A quartz window, 212 mm across with its edges bevelled by 0.3 mm, closes the underside of a vacuum chamber. The atmosphere presses it up with about 3.2 kN, and the glass must never touch the aluminium above it. We need the piece that goes between.

The window sits in a recess of 212.6 mm diameter. The recess's flat ceiling has an O-ring groove, concentric with it, that reaches out to 205.1 mm diameter and is 2.1 mm deep, for a cord of 3.53 mm. The pad belongs outside that groove, on the air side.

When the chamber is vented, the glass sinks 0.2 mm away from the pad. The O-ring must be squeezed by 20 to 30% in both positions. The rim may reach 150 °C. We build 150 chambers a year, with one pad in each.

The pad bears the window's load and also sets the O-ring's squeeze, so its thickness matters most. With 2.1 mm of groove, 0.5 mm of pad leaves the cord 2.6 mm under vacuum, a squeeze of 26%. Vented, the gap grows to 2.8 mm and the squeeze falls to 21%. A 0.7 mm pad would leave 3.0 mm when vented, only 15%.

PTFE is soft against quartz and stands 150 °C. The ring is routed from skived sheet, which already has the right thickness, so only the two edges are cut and no tool has to be made.

It runs from 205.6 to 212 mm diameter. That keeps it about 0.2 mm outside the groove's edge and 0.3 mm inside the recess's wall, and lets it support the glass right out to its bevel. The bearing area is 1,900 mm², so the pressure is 3,200 / 1,900 = 1.7 MPa, low enough for PTFE in so thin a layer.

The part in CadQuery (millimetres):

```python
"""Window pad."""

import cadquery as cq

WINDOW_D = 212
WINDOW_PAD_T = 0.5
WINDOW_PAD_BORE = 205.6

inside = WINDOW_PAD_BORE
outside = WINDOW_D
length = WINDOW_PAD_T

result = (
    cq.Workplane("XY")
    .circle(outside / 2)
    .circle(inside / 2)
    .extrude(length)
)
```
